- Body of a small solenoid valve that bleeds filtered air into a vacuum chamber. Datum: the outlet face, z = 0.
- Outlet: KF16, 30 mm outside, recess 17.2 × 2.5 mm, 3 mm rim, 15° back.
- Guide tube on top: M22 × 1 flange 6 mm thick, which must lie below the top face. Under it is a 12.9 mm spigot, 3 mm long, inside a 13 × 1.5 mm O-ring.
- Plunger: 9.8 mm across. Its rubber face lies 0.4 mm inside a 5.5 mm mouth and is to be dented 0.2 mm. It closes 6 mm below the guide flange's underside, with 3 N.
- Coil: 31 mm square, on the top face, four M3 screws on a 23 mm square.
- Inlet at the side: an M5 filter with a 4 mm stub, then an M5 orifice screw with a cone nose, sealed metal to metal.
- 100 g at most; 45 mm high at most. No zinc, leaded brass or grease.
- 300 a year.

At about 60 g, 6061 meets the mass limit; steel would be near 180 g. The body is turned from bar. Seat, thread and register are cut in one chucking, so that the plunger meets the seat squarely.

The seat is a raised ring, 3 mm outside and 2 mm bore, at z = 27.5. A dented pad puts the plunger's rim 0.6 mm below it, so a moat 11.2 mm across and 1.5 mm deep gives the rim 0.9 mm of room.

The guide flange stops on a floor at z = 33.5, 6.5 mm below the top, and so lies 0.5 mm under the coil. The O-ring's groove is 1.15 mm deep: a squeeze of 0.35 / 1.5 = 23%, set by metal.

The inlet thread is 8.7 mm deep, with a shallow cone beyond it for the orifice's nose. From there a 1.5 mm hole enters the plunger room just above the seat. The body is 38 mm across, which leaves 1.2 mm outside the coil's threads.

CAD program (CadQuery, mm):

```python
"""Valve body. KF16 outlet below, M5 inlet toward +x, raised seat, and the guide tube's thread on top.
The room between orifice and seat is a gas ballast: its puff, a tenth of the working pressure in a 20 litre chamber, helps the plasma to strike."""

from math import radians, tan
import cadquery as cq

M3 = 3
M4 = 4
M5 = 5
PITCH = {M3: 0.5, M4: 0.7, M5: 0.8}
KF16 = (30, 17.2, 19, 16)
KF_RIM = 3
KF_RECESS = 2.5
KF_SLOPE = tan(radians(15))
BODY_D, BODY_Z, BODY_H, NECK_D, COLLAR_H, BODY_EDGE = 38, 21, 40, 18, 6.5, 0.4
INLET_Z, INLET_FACE, INLET_SPOT, TIE_PITCH = 28.5, 18.4, 9, 23
INLET_THREAD, INLET_SEAT, INLET_BORE, INLET_CONE = 8.7, 10, 1.5, tan(radians(20))
TIE_THREAD, THROAT_D, THROAT_L = 6.5, 10, 22
SEAT_Z, SEAT_BORE, SEAT_D, MOAT_D, MOAT_DEPTH = 27.5, 2, 3, 11.2, 1.5
ROOM_D = 13
SEAL_D = 17.2
SEAL_DEPTH = 1.15
GUIDE_THREAD = 22
REGISTER, UNDERCUT_D, UNDERCUT_W = 6.5, 22.4, 2


def tap_drill(d):
    return d - PITCH[d]


def kf_outline(size):
    """A KF flange's half section from its bore to its neck; the face lies on z = 0."""
    od, recess, neck, bore = (d / 2 for d in size)
    return [(bore, KF_RECESS), (recess, KF_RECESS), (recess, 0), (od, 0), (od, KF_RIM), (neck, KF_RIM + KF_SLOPE * (od - neck))]


def inlet_seat(d):
    """Radius and height of the orifice's cone seat at diameter d, from the inlet's face."""
    return d / 2, -INLET_SEAT - INLET_CONE * (tap_drill(M5) - d) / 2


def turned(*outline):
    """A half section (r, z), revolved about Z."""
    return cq.Workplane("XZ").polyline(outline).close().revolve(360, (0, 0, 0), (0, 1, 0))


collar, neck = KF16[2] / 2, NECK_D / 2
head = (
    cq.Workplane("XY", origin=(0, 0, BODY_Z))
    .circle(BODY_D / 2)
    .extrude(BODY_H - BODY_Z)
    .edges("%CIRCLE")
    .chamfer(BODY_EDGE)
)
body = turned(
    (0, KF_RECESS), *kf_outline(KF16)[1:], (collar, COLLAR_H), (neck, COLLAR_H + collar - neck), (neck, BODY_Z), (0, BODY_Z)
).union(head)

bottom = cq.Workplane("XY")
body = body.cut(bottom.circle(THROAT_D / 2).extrude(THROAT_L))
body = body.cut(bottom.circle(SEAT_BORE / 2).extrude(BODY_H))

top = cq.Workplane("XY", origin=(0, 0, BODY_H))
body = body.cut(top.circle(GUIDE_THREAD / 2).extrude(-REGISTER))
body = body.cut(top.circle(SEAL_D / 2).extrude(-(REGISTER + SEAL_DEPTH)))
body = body.cut(top.circle(ROOM_D / 2).extrude(-(BODY_H - SEAT_Z)))
body = body.cut(top.rarray(TIE_PITCH, TIE_PITCH, 2, 2).circle(M3 / 2).extrude(-TIE_THREAD))
body = body.cut(cq.Workplane("XY", origin=(0, 0, BODY_H - REGISTER)).circle(UNDERCUT_D / 2).extrude(UNDERCUT_W))
body = body.cut(cq.Workplane("XY", origin=(0, 0, SEAT_Z)).circle(MOAT_D / 2).circle(SEAT_D / 2).extrude(-MOAT_DEPTH))

inlet = cq.Workplane("YZ", origin=(INLET_FACE, 0, INLET_Z))
body = body.cut(inlet.circle(INLET_SPOT / 2).extrude(BODY_D))
body = body.cut(inlet.circle(M5 / 2).extrude(-INLET_THREAD))
body = body.cut(
    turned((0, 0), (tap_drill(M5) / 2, 0), inlet_seat(tap_drill(M5)), inlet_seat(0))
    .rotate((0, 0, 0), (0, 1, 0), 90)
    .translate((INLET_FACE, 0, INLET_Z))
)
body = body.cut(inlet.circle(INLET_BORE / 2).extrude(-(INLET_FACE - MOAT_D / 2)))

result = body
```
